Design the middle housing of a 60 mm square servo motor. It holds the wound stator against 2.86 N m and carries off about 40 W. Datum: the front bracket's rear face, z rearward, y up.

The rear bracket's face is at z = 85. The spigots are 53.95 mm across in front and 54.95 mm behind, each about 2 mm long. The stator ring is 55.09 mm across, lies from z = 14 to 62 and stands 180 C briefly. Its 2 mm wide key reaches a radius of 28.6 mm, 15 degrees up from +x, seen from behind. Four M3 screws run the full length at x = ±14, y = ±26.8. M4 screws with 7 mm heads lie outside the corners on a 70 mm circle, anywhere from 37 to 45 degrees in each quarter. On top, a plug 10 mm wide goes in at z = 77, with a finger on its latch behind, and a hood needs two M2.5 threads at x = ±9.8, z = 54.5. 6,000 a year.

Nearly everything here runs the full length: the square, the corner reliefs for the M4 heads, the key's groove. That makes it an extrusion, in 6063-T6 for its heat flow, sawn and then bored.

The bore is 55 mm, 0.09 mm under the stator. Heated to 180 C the frame grows by 23e-6 x 160 x 55 = 0.20 mm and drops over the ring. In front the bore is 54 mm, so a 0.5 mm step at z = 14 stops the stack. The groove is 2.2 mm wide and reaches 28.8 mm, clear of the key; 2.0 mm of wall remains outside it, and about 1 mm between the bore and the screw holes, so the shrink fit's tension has to be checked at both.

The plug's window is 13 mm wide and 11 mm long, open at the rear end, with its edge broken for fingers and wires. The M2.5 threads go through about 4 mm of wall, so they need sealing.

The model, in CadQuery:

```python
"""Frame."""

import cadquery as cq

CLEAR = {2.5: 2.9, 3: 3.4, 4: 4.5}
LEAD_IN = 0.3
SQUARE = 60
FLANGE_T = 7
FRAME_L = 85
FRAME_END = -FLANGE_T - FRAME_L
RELIEF_AT, RELIEF_TO, RELIEF_R, LOBE_R = 17.3, 26, 2, 1.5  # corner reliefs for the M4 screws and the hex key that drives them
FRONT_BORE = 54
TIE_AT = [(sx * 14, sy * 26.8) for sx in (-1, 1) for sy in (-1, 1)]
TIE_HOLE_D = CLEAR[3]
TOP_SCREWS_AT = 7.5
TEETH = 12
STATOR_D = 55
STACK_AT = -21
FRAME_GROOVE_W = 2.2
FRAME_GROOVE_TO = 28.8
OUTLET_AT = -53
OUTLET_SCREW_X = 9.8
OUTLET_SCREW_Y = (8.5, OUTLET_AT - FRAME_END + TOP_SCREWS_AT)  # two go into the frame, and two into the rear bracket
WINDOW_W, WINDOW_L, WINDOW_R = 13, 11, 2  # the plug's way through the frame


def all_round(quarter):
    """Corners (x, y), repeated at each quarter turn."""
    return [(x * c - y * s, x * s + y * c) for c, s in ((1, 0), (0, 1), (-1, 0), (0, -1)) for x, y in quarter]


def on_side(edge):
    """Whether an upright edge lies on a side of the square."""
    center = edge.Center()
    return max(abs(center.x), abs(center.y)) > SQUARE / 2 - 0.01


def body():
    """The 60 mm square with a relief at each corner."""
    half = SQUARE / 2
    quarter = [(half, RELIEF_AT), (RELIEF_TO, RELIEF_AT), (RELIEF_AT, RELIEF_TO), (RELIEF_AT, half)]
    return (
        cq.Workplane("XY")
        .polyline(all_round(quarter)).close()
        .extrude(FRAME_L)
        .edges("|Z").filter(lambda e: not on_side(e)).fillet(RELIEF_R)
        .edges("|Z").filter(on_side).fillet(LOBE_R)
    )


OUTLET_SCREW_AT = [(side * OUTLET_SCREW_X, y) for y in OUTLET_SCREW_Y for side in (-1, 1)]
TOOTH_ANGLES = [(k + 0.5) * 360 / TEETH for k in range(TEETH)]


def frame_groove():
    """For the stator's key; it is extruded with the frame."""
    return (
        cq.Workplane("XY")
        .rect(FRAME_GROOVE_TO, FRAME_GROOVE_W)
        .extrude(FRAME_L)
        .translate((FRAME_GROOVE_TO / 2, 0, 0))
        .edges("|Z and >X").fillet(0.4)
        .rotate((0, 0, 0), (0, 0, 1), TOOTH_ANGLES[0])
    )


def rounded(width, length, radius):
    """A rectangle with rounded corners."""
    return cq.Sketch().rect(width, length).vertices().fillet(radius)


bore, front, step = STATOR_D / 2, FRONT_BORE / 2, -STACK_AT - FLANGE_T
tie_holes = cq.Workplane("XY").pushPoints(TIE_AT).circle(TIE_HOLE_D / 2).extrude(FRAME_L)
bores = (
    cq.Workplane("XZ")
    .polyline([(0, 0), (front + LEAD_IN, 0), (front, LEAD_IN), (front, step), (bore, step), (bore, FRAME_L - LEAD_IN), (bore + LEAD_IN, FRAME_L), (0, FRAME_L)])
    .close()
    .revolve(360, (0, 0, 0), (0, 1, 0))
)

# Cuts from the top go inward, along -Y
top = (0, SQUARE / 2, 0)
window = (
    cq.Workplane("XZ", origin=top)
    .center(0, FRAME_L)
    .placeSketch(rounded(WINDOW_W, 2 * WINDOW_L, WINDOW_R))
    .extrude(bore / 2)
)
outlet_screws = (
    cq.Workplane("XZ", origin=top)
    .pushPoints([(x, y - OUTLET_AT - FLANGE_T) for x, y in OUTLET_SCREW_AT[:2]])
    .circle(2.5 / 2)  # M2.5
    .extrude(bore / 2)
)
# The window's edge is broken
window_edge = (
    cq.Workplane("XZ", origin=top)
    .center(0, FRAME_L)
    .placeSketch(rounded(WINDOW_W + 2 * LEAD_IN, 2 * (WINDOW_L + LEAD_IN), WINDOW_R + LEAD_IN))
    .extrude(2 * LEAD_IN, taper=45)
)

result = (
    body()
    .cut(tie_holes)
    .cut(bores)
    .cut(frame_groove())
    .cut(window)
    .cut(outlet_screws)
    .cut(window_edge)
)
```
